This ring grips a 4 mm polyurethane tube in a push-in fitting: the tube goes in freely, holds against a pull and comes free when a collar is pressed. Heights run from the ring's seat toward the tube's entry.

- Seat: a 30° conical ledge, which carries the edge at ø7. The bore above is ø7.1.
- Above: a pressed-in ring clamps the edge with a flat face, ø5.95 inside.
- Collar: ø4.9 nose, resting at -0.1 mm and pressed 0.5 mm further in.
- Below: a rubber seal from -0.9 mm, its mouth ø5.7 narrowing to ø4.3 over 1.5 mm.
- Pull on the tube: 30 N.
- Damp air and oil.
- A year's need is 20,000.

A pull should tighten the grip, so six claws lean inward and down, the way the tube goes in. Their tips stand on a circle of ø3.76 and bite 0.12 mm a side into the tube. At 30 N each takes 5 N.

The rim works as a disc spring. A pull presses it flat on the ring above, where it is stiff; the collar dishes it the other way, over the conical ledge, and the claws open.

Hard 301 strip, 0.15 mm thick, springs back and does not rust. The claws are 1.1 mm wide and bent down by 57° on a 0.6 mm radius. They reach 1.0 mm below the rim, just inside the seal's open mouth. Rounded roots and gaps keep the stress down where the claws flex. At this number a progressive die pierces the star, bends the claws and blanks the ring.

CAD program (build123d, mm):

```python
"""Claw ring. The rim lies on z = 0; the claws lean down and inward, and bite when the tube is pulled."""

import math
from build123d import *

CLAWS, CLAW_RING_D, CLAW_T, CLAW_W = 6, 7, 0.15, 1.1
CLAW_ROOT, CLAW_BEND_R, CLAW_ANGLE, CLAW_L = 3, 0.6, 57, 0.9  # the tips stand on a circle of 3.76
CLAW_GAP_R, CLAW_ROOT_R = 1.5, 0.25


def vertices_at(sketch, points):
    return [v for v in sketch.vertices() if any(math.dist((v.X, v.Y), p) < 1e-4 for p in points)]


def claw_window(tip):
    """The opening between claws that reach in to the radius tip: (x, y, radius of the corner)."""
    half = CLAW_W / 2
    one = [(CLAW_ROOT, -half, CLAW_ROOT_R), (tip, -half, 0), (tip, half, 0), (CLAW_ROOT, half, CLAW_ROOT_R),
           (CLAW_ROOT, CLAW_ROOT * math.tan(math.pi / CLAWS), CLAW_GAP_R)]
    turns = [2 * math.pi * k / CLAWS for k in range(CLAWS)]
    return [(x * math.cos(a) - y * math.sin(a), x * math.sin(a) + y * math.cos(a), r) for a in turns for x, y, r in one]


window = claw_window(CLAW_ROOT / 2)
gaps, roots = ([p[:2] for p in window if p[2] == radius] for radius in (CLAW_GAP_R, CLAW_ROOT_R))
with BuildPart() as ring:
    with BuildSketch() as rim:
        Circle(CLAW_RING_D / 2)
        Polygon(*gaps, align=None, mode=Mode.SUBTRACT)
        fillet(vertices_at(rim, gaps), CLAW_GAP_R)
    extrude(amount=CLAW_T)
    with BuildPart(mode=Mode.PRIVATE) as claw:
        with BuildSketch(Plane.XZ):
            with BuildLine():
                arcs = [CenterArc((CLAW_ROOT, -CLAW_BEND_R), CLAW_BEND_R + t, 90, CLAW_ANGLE) for t in (0, CLAW_T)]
                Line(arcs[0] @ 0, arcs[1] @ 0)
                Polyline(arcs[0] @ 1, *(arc @ 1 + (arc % 1) * CLAW_L for arc in arcs), arcs[1] @ 1)
            make_face()
        extrude(amount=CLAW_W / 2 + CLAW_ROOT_R, both=True)
    with PolarLocations(0, CLAWS):
        add(claw.part)
    with BuildSketch() as opening:
        Polygon(*[p[:2] for p in window], align=None)
        fillet(vertices_at(opening, roots), CLAW_ROOT_R)
        fillet(vertices_at(opening, gaps), CLAW_GAP_R)
    extrude(amount=CLAW_ROOT, both=True, mode=Mode.SUBTRACT)

result = ring.part
```
